Turning the drive through a right angle is this gear's job, inside a small greased gearbox. It runs free on a 2 mm steel pin; z is measured along the pin from the motor's axis, which crosses it. The motor's acetal pinion has 10 teeth, module 0.5, a 6.2 mm tip and a 4.15 mm root diameter, and covers 5.3 to 10.3 mm from the pin. The reduction here is 3.2 to 1.

The gear then drives a 36-tooth acetal wheel, module 0.5, profile shift −0.3, at 3 to 1. That wheel's axis is 11.9 mm away, and it lies between z −1.7 and 0.8. It turns on a 5.5 mm shaft, which also runs past the edge of this gear. A seat supports the gear at z −4.6, and the next gear on the pin starts at z 3.4. Speed is up to 3,000 rpm, and stall torque 5.3 N mm. 4,000 a year.

Both sets of teeth belong in one moulding, so no joint has to carry torque between them. PA6 runs well against the two acetal neighbours.

The crown is a disc 17.6 mm across and 1.3 mm thick with 32 straight wedge teeth, 0.9 mm wide at the root and 0.34 mm at the tip. Their tips stop at z −2.2. That gives 0.9 mm of overlap with the motor's pinion, and stays 0.5 mm below the 36-tooth wheel, which sweeps over them.

The second set has 12 teeth, shifted outward by 0.3 module to avoid undercut. At stall they carry 5.3/3 = 1.8 N, about 5 MPa on the wheel's 2.5 mm face. A 4.4 mm hub runs up to z 3.2 and spaces the next gear with 0.2 mm of play. The bore is 2.12 mm, a free fit on the pin.

The part in CadQuery (millimetres):

```python
"""Crown gear."""

import math
import cadquery as cq

PIN_D = 2
PIN_PLAY = 0.12
RUN = 0.2  # play of parts that only slip together
FLOAT = 0.1  # by which the crown's teeth end short of the disc's edge
MODULE, PRESSURE_ANGLE, BACKLASH = 0.5, 20, 0.06  # each flank is one arc, and the crown's teeth are straight wedges
CROWN = 32
PINION = 12
SHIFT = 0.3
CROWN_Z = (-4.6, -3.3, -2.2, 1.5)  # back, roots, tips, end of its pinion; it lies on its seat, where the teeth push it: contact ratio 1.3
CROWN_R, CROWN_TOOTH = (7.6, 8.8), (0.9, 0.34)  # ring of teeth; a tooth's width at root and tip
CROWN_HUB = 4.4  # carries the third gear
THIRD_Z = (3.4, 4.9, 8)  # wheel, pinion, end


def teeth(count, shift=0.0, gap_first=False):
    """An involute gear's outline, with a tooth (or a gap) on +x."""
    alpha, pitch = math.radians(PRESSURE_ANGLE), MODULE * count / 2
    base, root = pitch * math.cos(alpha), pitch - MODULE * (1.25 - shift)
    tip = pitch + MODULE * (1 + shift)
    thickness = MODULE * (math.pi / 2 + 2 * shift * math.tan(alpha)) - BACKLASH

    def flank(r, middle, side):
        roll = math.acos(min(1, base / r))
        angle = middle + side * (thickness / (2 * pitch) + math.tan(alpha) - alpha - math.tan(roll) + roll)
        return r * math.cos(angle), r * math.sin(angle)

    step, knee = 2 * math.pi / count, (root + tip) / 2
    outline = cq.Workplane("XY").moveTo(*flank(root, gap_first / 2 * step, -1))
    for k in range(count):
        middle = (k + gap_first / 2) * step
        if k > 0:
            outline = outline.lineTo(*flank(root, middle, -1))
        outline = (
            outline.threePointArc(flank(knee, middle, -1), flank(tip, middle, -1))
            .lineTo(*flank(tip, middle, 1))
            .threePointArc(flank(knee, middle, 1), flank(root, middle, 1))
        )
    return outline.close()


back, roots, tips, end = CROWN_Z
tooth = (
    cq.Workplane("YZ")
    .workplane(offset=CROWN_R[0])
    .polyline([
        (-CROWN_TOOTH[0] / 2, roots),
        (CROWN_TOOTH[0] / 2, roots),
        (CROWN_TOOTH[1] / 2, tips),
        (-CROWN_TOOTH[1] / 2, tips),
    ])
    .close()
    .extrude(CROWN_R[1] - CROWN_R[0] - FLOAT)
)
crown = cq.Workplane("XY").polarArray(0, 0, 360, CROWN).eachpoint(lambda loc: tooth.val().moved(loc))
pinion = teeth(PINION, SHIFT, gap_first=True).extrude(end - roots).translate((0, 0, roots))
hub = cq.Workplane("XY").workplane(offset=end).circle(CROWN_HUB / 2).extrude(THIRD_Z[0] - RUN - end)

result = (
    cq.Workplane("XY")
    .workplane(offset=back)
    .circle(CROWN_R[1])
    .extrude(roots - back)
    .union(crown)
    .union(pinion)
    .union(hub)
    .faces(">Z")
    .workplane(origin=(0, 0, 0))
    .hole(PIN_D + PIN_PLAY)
)
```
